Two identical jaws, set half a turn apart, hold a tap's arbor in a robot's gripper. Design one; we need 1200 a year. Heights are from its pivot, up positive, and distances from the gripper's axis.

- Pivot: fixed 6 mm hardened pin, 12 mm off the axis.
- Drive: 8 mm hardened pin on the axis, 25 up when shut and 17 when open. It pulls up with 500 N, shared by both jaws, and sits in a tongue 6 mm thick.
- Both jaws lie in one slot, 16.2 mm wide. Above the pivots they must pass each other.
- A sleeve of 42 mm bore surrounds them down to -26.
- Work: a 10 mm square tang on the axis, from -14 to -34, its corners toward the jaws. It is held at half stroke.

Each jaw must press with at least 400 N at the middle of the tang. Grease, with some grinding dust.

One shape has to serve both sides. The body is 16 mm thick, but above the pivot only a 4.9 mm arm is left, to one side. Turned half a turn, the other jaw's arm passes on the far side of the tongue.

The pin works in a slot slanted by 18°. Without friction it presses with 250 / sin 18° = 810 N, on a lever of 23.7 mm; the tang's middle is 24 mm below the pivot, so the jaw gives about 800 N. Friction of 0.15 in the slot brings that near 540. The slot is 17 long and 8.16 wide, enough for the 8 mm stroke.

Pin and slot meet along 4.9 mm with about 1200 MPa. So the jaw is 16MnCr5, milled from flat bar and case-hardened to 60 HRC, with the pivot's bore, 6.05 mm, ground afterwards.

A 90° vee takes the tang's corner. It lies parallel to the axis at half stroke, so it bears over the whole 20 mm. It runs out below the pivot, so all of it opens.

The model, in OpenSCAD:

```openscad
// Jaw, drawn at half stroke. x is the distance from the gripper's axis and z points up; the pivot lies at x = 12, z = -302.

$fn = 96;
eps = 0.01;

JAW_T = 16;
JAW_PIVOT = [12, -302];
DRAW_PIN = -277;
STROKE = 8;
CAM_ANGLE = 18;
PIVOT_PIN = 6;
TANG = 10;
VEE_HEEL = -316;
CAM_MIDDLE = [0, DRAW_PIN - STROKE / 2];
JAW = [[3, -336, 1], [16, -336, 3], [19, -300, 10], [7, -268, 6], [-10, -268, 6], [-10, -291, 6], [3, -294, 8.5]];  // x, z, corner radius
JAW_STEP = -296;
TONGUE_T = 6;

PIVOT_BORE = PIVOT_PIN + 0.05;
CAM_SLOT = [17, 8.16];  // length, width

// The bottom of the jaw's vee, from beyond its tip to where it runs out.
vee_x = TANG / sqrt(2);
vee_start = JAW[0][1] - 8;
vee_finish = VEE_HEEL + 4.5;
wide = TANG / 2 + 1;

function xy(p) = [p[0], p[1]];
function unit(v) = v / norm(v);

// The points of an outline of lines and corner arcs, counterclockwise.
function rounded(outline) = [
    for (k = [0 : len(outline) - 1])
        let (
            n = len(outline),
            p = xy(outline[k]),
            r = outline[k][2],
            back = unit(xy(outline[(k + n - 1) % n]) - p),
            ahead = unit(xy(outline[(k + 1) % n]) - p),
            half = acos(back * ahead) / 2,
            centre = p + unit(back + ahead) * r / sin(half),
            first = p + back * r / tan(half) - centre,
            from = atan2(first[1], first[0]),
            sweep = sign(cross(ahead, back)) * (180 - 2 * half),
            steps = ceil($fn * abs(sweep) / 360)
        )
        for (i = [0 : steps])
            centre + r * [cos(from + sweep * i / steps), sin(from + sweep * i / steps)]
];

// Extrudes an x-z profile between two levels of y.
module prism(start, end) {
    translate([0, end, 0])
        rotate([90, 0, 0])
            linear_extrude(end - start)
                children();
}

module vee() {
    translate([vee_x, 0, vee_start])
        linear_extrude(vee_finish - vee_start)
            polygon([[0, 0], [-wide, wide], [-wide, -wide]]);
    translate([vee_x + 0.03 - wide, 0, vee_finish])
        rotate([0, 90, 0])
            cylinder(h = wide, r1 = wide, r2 = 0);
}

module cam_slot() {
    translate(CAM_MIDDLE)
        rotate(CAM_ANGLE - 90)
            hull()
                for (side = [-1, 1])
                    translate([side * (CAM_SLOT[0] - CAM_SLOT[1]) / 2, 0])
                        circle(d = CAM_SLOT[1]);
}

difference() {
    prism(-JAW_T / 2, JAW_T / 2)
        polygon(rounded(JAW));

    vee();

    // step beside the tongue
    translate([-18, -JAW_T / 2 - eps, JAW_STEP])
        cube([46, (JAW_T + TONGUE_T) / 2 + 0.1 + eps, 36]);

    prism(TONGUE_T / 2, JAW_T / 2 + 0.5)
        cam_slot();

    // pivot bore
    prism(-JAW_T / 2 - eps, JAW_T / 2 + 0.5)
        translate(JAW_PIVOT)
            circle(d = PIVOT_BORE);
}
```
